We need the cover that closes a folding toy quadcopter's body and steadies the tops of its four arm hinges. Datum: ground and centreline, nose toward −y, mm.

It meets the lower body at z 32.2 (33.1 ahead of y −38), on half outline (10,−48.8) (20.2,−39) (21.3,−11.5) (17.8,−3) (17.8,20) (16.6,36) (14.8,48.5) (6.8,51.6).

Hinge posts, 3.2 across at the top, stand at x ±30: y −31.5, top z 32.9; y 39.5, top z 36.3. Screws 1.4×6 with 2.7 heads enter them from above. Arm tops lie at z 32 and 35.4, root radius 5.5; arms must turn freely. The left rear arm sweeps headings −93.3 to 30.7°. A hand may put 10 N on an arm, 27.5 out.

A glued top panel sits at z 40.2, half outline (11.7,−10.3) (13.6,−8.8) (19,−1.2) (19,33) (10.1,40.2) (8.4,41.1), with 1.5 pegs, 2.6 long, at (±15.4,1) and (±14.7,31). Plugs inside reach z 38. Make 200,000 yearly.

Each screw boss slips over its post and bottoms on the post's top. The screw then clamps cover to base, and the arm keeps 0.2 mm under the boss. With both ends of the post held, a push on the arm is shared between the two shells. The heads sit in recesses 3.3 mm wide and 1.5 mm deep.

The rear arms rise above the seam, so the rear lugs are cut open over their sweep. The front arms stay below it and need no cut.

Four exact peg holes would fight each other. One is close at 1.55 mm and locates the panel, one is a slot that stops it turning, and two are 2 mm wide and fill with glue.

It is ABS, moulded with 0.95 mm walls and 1° of draft. The mould's halves shut on each other through the panel's opening, so that hole needs no slide.

The part in CadQuery (millimetres):

```python
"""Upper shell."""

from math import atan2, cos, degrees, hypot, radians, sin, tan
import cadquery as cq

WALL = 0.95
DRAFT = 1
PIN_DRAFT = 0.6
SHUT_OFF = 3  # degrees on edges along which the mould's halves shut on each other
COVE = 0.5
SLIP = 0.15  # play of a pilot, on the diameter
SEAM = 0.25
BELLY = 17.5
SPLIT, NOSE_SPLIT, SPLIT_STEP_Y = 32.2, 33.1, -38  # where the two shells meet
BELT = [(10, -48.8), (20.2, -39), (21.3, -11.5), (17.8, -3), (17.8, 20), (16.6, 36), (14.8, 48.5), (6.8, 51.6)]  # half plan at NOSE_SPLIT
ROOF_EDGE_X = 20
ROOF = [  # y, spine edge x and z, crown, foot of the bevel x and z, shoulder z at ROOF_EDGE_X
    (-51, 9.8, 33.2, 0.1, 11.9, 32.7, 30.8),
    (-38, 10.8, 37.9, 0.4, 13.0, 36.6, 34.9),
    (-25, 11.4, 41.5, 0.6, 13.6, 39.9, 38.1),
    (-12, 11.7, 44.0, 0.7, 13.7, 42.3, 40.3),
    (1, 11.8, 44.7, 0.8, 13.6, 43.1, 41.1),
    (14, 11.3, 44.7, 0.8, 12.9, 43.2, 41.3),
    (27, 10.2, 44.2, 0.7, 11.7, 42.9, 41.1),
    (40, 8.6, 43.3, 0.6, 10.2, 42.2, 40.6),
    (53, 6.5, 41.8, 0.5, 8.0, 41.0, 39.5),
]
PANEL = [(11.7, -10.3), (13.6, -8.8), (19, -1.2), (19, 33), (10.1, 40.2), (8.4, 41.1)]  # half plan of its seam
PANEL_SEAT = 40.2
PANEL_PEGS = [(15.4, 1), (14.7, 31)]
PEG_D = 1.5
PEG_GRIP = 2.6
PEG_PLAY = 0.5
VENT_D = 0.9
SHELL_VENT = (17.3, -21)
GLUE_GAP = 0.05
HINGE_X = 30
HINGE_Y = {"front": -31.5, "rear": 39.5}
LIFT = {"front": 0, "rear": 3.4}  # the rear hinges stand higher
FOLDED = {"front": 67.6, "rear": -93.3}  # heading of the arm
SWING = {"front": -102, "rear": 124}  # to the open stop
LUG_EDGES = {"front": (-31, -34), "rear": (42, 17)}  # headings of the lug's front and rear edge
LUG_R = 7.3
LUG_INSET = 0.7
LUG_TOP = 35.4
LUG_ROUND = 1.8
FORK_TOP = SPLIT
FORK_REACH = 17
POST_D = 3.5
POST_TOP = 32.9
RECESS_D, RECESS_DEPTH = 3.3, 1.5
ARM_BOTTOM = 25
ARM_SEAM = 28.5
ROOT_R, ARM_END_R, ARM_BEVEL = 5.5, 4.6, 0.6
ARM_END_X = 19.5
HEIGHT = 52
PIVOT_CLEAR = 1.6
ENDS = ("front", "rear")


def polar(r, angle, about=(0, 0)):
    return about[0] + r * cos(radians(angle)), about[1] + r * sin(radians(angle))


def lean(height, draft=DRAFT):
    return abs(height) * tan(radians(draft))


def both_sides(half):
    return [*half, *((-x, y) for x, y in reversed(half))]


def inset(points, by):
    """An anticlockwise polygon with its edges moved inward; edge k ends at point k."""
    lines = []
    for k, (x, y) in enumerate(points):
        dx, dy = x - points[k - 1][0], y - points[k - 1][1]
        a, b = -dy / hypot(dx, dy), dx / hypot(dx, dy)
        lines.append((a, b, a * x + b * y + by))
    return [((c * e - b * f) / (a * e - b * d), (a * f - c * d) / (a * e - b * d)) for (a, b, c), (d, e, f) in zip(lines, lines[1:] + lines[:1])]


def slab(points, z0, z1, draft):
    """A polygon at z0 drawn to z1, narrowing by the draft."""
    a = [(x, y, z0) for x, y in points]
    b = [(x, y, z1) for x, y in inset(points, lean(z1 - z0, draft))]
    facets = [a, b, *([a[k - 1], a[k], b[k], b[k - 1]] for k in range(len(a)))]
    faces = [cq.Face.makeFromWires(cq.Wire.makePolygon(corners, close=True)) for corners in facets]
    return cq.Workplane(obj=cq.Solid.makeSolid(cq.Shell.makeShell(faces)))


def pin(at, z0, z1, d, draft=PIN_DRAFT):
    """A round pin of diameter d at z0, drawn to z1."""
    height, base, heading = abs(z1 - z0), cq.Vector(*at, z0), cq.Vector(0, 0, z1 - z0)
    if not draft:
        return cq.Workplane(obj=cq.Solid.makeCylinder(d / 2, height, base, heading))
    return cq.Workplane(obj=cq.Solid.makeCone(d / 2, d / 2 - lean(height, draft), height, base, heading))


def pair(shape):
    return shape.mirror("YZ", union=True)


def below_split(reach=90):
    """All that lies under the seam between the shells."""
    nose = [(-reach, SPLIT), (SPLIT_STEP_Y + 0.5, SPLIT), (SPLIT_STEP_Y, NOSE_SPLIT), (-reach, NOSE_SPLIT)]
    return (
        cq.Workplane("XY")
        .box(2 * reach, 2 * reach, SPLIT, centered=(True, True, False))
        .union(cq.Workplane("YZ").polyline(nose).close().extrude(BELT[2][0], both=True))
    )


def canopy(wall=0):
    """The upper body with its spine, bevels and shoulders, or the room behind a wall."""
    sections, reach, drop = [], ROOF_EDGE_X + 4, 1.08 * wall
    for y, spine_x, spine_z, crown, foot_x, foot_z, edge_z in ROOF:
        outer_z = foot_z + (edge_z - foot_z) * (reach - foot_x) / (ROOF_EDGE_X - foot_x)
        half = [(spine_x - 0.4 * wall, spine_z - drop), (foot_x - 0.3 * wall, foot_z - 0.95 * drop), (reach, outer_z - drop), (reach, BELLY)]
        corners = [cq.Vector(x, y, z) for x, z in both_sides(half)]
        arc = cq.Edge.makeThreePointArc(corners[-1], cq.Vector(0, y, spine_z + crown - drop), corners[0])
        sections.append(cq.Wire.assembleEdges([arc, *(cq.Edge.makeLine(a, b) for a, b in zip(corners, corners[1:]))]))
    bottom = SPLIT - 1 - wall
    sides = slab(inset(both_sides(BELT), wall - lean(NOSE_SPLIT - bottom)), bottom, HEIGHT, DRAFT)
    return sides.intersect(cq.Workplane(obj=cq.Solid.makeLoft(sections)))


def canopy_room():
    """The room in the upper shell, rounded under its roof and at the tail's corners."""
    room = canopy(WALL)
    sides = room.faces("%PLANE").filter(lambda f: abs(f.normalAt().z) < 0.1)
    eaves = sides.edges("not %LINE").vals()
    tail = room.edges("%LINE").filter(lambda e: abs(e.Center().y - BELT[6][1]) < WALL).vals()
    return room.newObject([*eaves, *tail]).fillet(COVE)


def hinge_at(end):
    return HINGE_X, HINGE_Y[end]


def lug(end, z0, z1, wall=0):
    """One half of a hinge lug, from the seam at z0 to its rounded face at z1; with a wall, the room inside."""
    (fore, aft), centre = LUG_EDGES[end], (HINGE_X - LUG_INSET, HINGE_Y[end])
    start, r = z0 - 0.5 - wall, LUG_R - wall + lean(0.5 + wall)
    a, b = polar(r, fore - 90, centre), polar(r, aft + 90, centre)
    inner = [(13, p[1] + (13 - p[0]) * tan(radians(heading))) for p, heading in ((b, aft), (a, fore))]
    return (
        cq.Workplane("XY", origin=(0, 0, start))
        .moveTo(*a)
        .threePointArc(polar(r, 0, centre), b)
        .lineTo(*inner[0])
        .lineTo(*inner[1])
        .close()
        .extrude(z1 - z0 + 0.5, taper=DRAFT)
        .faces(">Z")
        .edges("not <X")
        .fillet(LUG_ROUND - wall)
    )


def blend(base, lugs):
    """The base joined with lugs, with a cove along the edges where they meet."""
    joined = base.union(lugs)
    old = cq.Compound.makeCompound(base.edges().vals() + lugs.edges().vals())

    def at_root(edge):
        middle = cq.Vertex.makeVertex(*edge.positionAt(0.5).toTuple())
        return edge.BoundingBox().zmax > SPLIT and middle.distance(old) > 1e-3

    return joined.edges().filter(at_root).fillet(COVE)


def with_lugs(body, face):
    """The body with its four lugs, each blended in at its root. A rear lug spans three facets, whose blends meet in mitres."""
    front, rear = (lug(end, SPLIT, face + LIFT[end]) for end in ENDS)
    box = rear.val().BoundingBox()
    root = cq.Workplane("XY", origin=(box.xmin, box.ymin, box.zmin - 1)).box(box.xlen + 1, box.ylen, box.zlen + 2, centered=False)
    for facet in body.faces("%PLANE").filter(lambda f: f.normalAt().x > 0.9 and f.Center().y > 0).vals():
        plane = cq.Plane(origin=facet.Center(), normal=facet.normalAt())
        root = root.intersect(blend(cq.Workplane(plane).rect(120, 120).extrude(-8), rear))
    return blend(body, pair(front)).union(pair(root))


def fork(end, z0, z1):
    """The gap that the arm sweeps through its lug. One flank stops it folded; the other backs the stop for the open arm, which is in the lower shell."""
    centre, (first, last) = hinge_at(end), sorted((FOLDED[end], FOLDED[end] + SWING[end]))
    taper = degrees(atan2(ROOT_R - ARM_END_R, ARM_END_X))
    a, b = polar(ROOT_R, first - 90, centre), polar(ROOT_R, last + 90, centre)
    far = [polar(FORK_REACH + 2, first + (last - first) * k / 2, centre) for k in range(3)]
    plan = [a, polar(FORK_REACH, first + taper, a), *far, polar(FORK_REACH, last - taper, b), b, centre]
    side = ARM_SEAM - ARM_BOTTOM - ARM_BEVEL  # the arm meets a flank at this end of its side, next to the lug's floor or roof
    return slab(inset(plan, lean(side) + lean(abs(ARM_SEAM + LIFT[end] - z0) - side, SHUT_OFF) - 0.02), z0, z1, -SHUT_OFF)


def panel_room(gap):
    return cq.Workplane("XY", origin=(0, 0, PANEL_SEAT)).polyline(inset(both_sides(PANEL), -gap)).close().extrude(HEIGHT - PANEL_SEAT)


hinges = [(end, hinge_at(end), LUG_TOP + LIFT[end]) for end in ENDS]
shell = with_lugs(canopy(), LUG_TOP).cut(below_split()).cut(canopy_room())
for end, _, top in hinges:
    shell = shell.cut(pair(lug(end, SPLIT, top, WALL)))
shell = shell.cut(panel_room(SEAM / 2)).cut(pair(fork("rear", FORK_TOP + LIFT["rear"], SPLIT - 1)))

# each screw's boss fits over its post and bottoms on it: both lugs carry the arm, and it stays free
for end, at, top in hinges:
    foot = FORK_TOP + LIFT[end]
    shell = (
        shell.union(pair(pin(at, foot, top - WALL / 2, RECESS_D + 2 * WALL, -DRAFT)))
        .cut(pair(pin(at, top - RECESS_DEPTH, top + 1, RECESS_D, -DRAFT).union(pin(at, SPLIT, top, PIVOT_CLEAR, 0))))
        .cut(pair(pin(at, foot, POST_TOP + LIFT[end], POST_D - 2 * lean(FORK_TOP - ARM_BOTTOM) + SLIP, DRAFT)))
    )

# sockets for the panel's pegs: a close hole locates it, a slot clocks it, and gap-filling acrylic glue fills the two roomy ones
for at in PANEL_PEGS:
    shell = shell.union(pair(pin(at, PANEL_SEAT, PANEL_SEAT - PEG_GRIP, PEG_D + PEG_PLAY + 2 * WALL)))
(front_x, front_y), (rear_x, rear_y) = PANEL_PEGS
sockets = (
    cq.Workplane("XY", origin=(0, 0, PANEL_SEAT))
    .pushPoints([(front_x, front_y)])
    .circle((PEG_D + GLUE_GAP) / 2)
    .pushPoints([(-front_x, front_y)])
    .slot2D(PEG_D + PEG_PLAY, PEG_D + GLUE_GAP)
    .pushPoints([(rear_x, rear_y), (-rear_x, rear_y)])
    .circle((PEG_D + PEG_PLAY) / 2)
    .extrude(-PEG_GRIP)
)
shell = shell.cut(sockets).cut(pair(pin(SHELL_VENT, LUG_TOP, HEIGHT, VENT_D, 0)))

result = shell
```
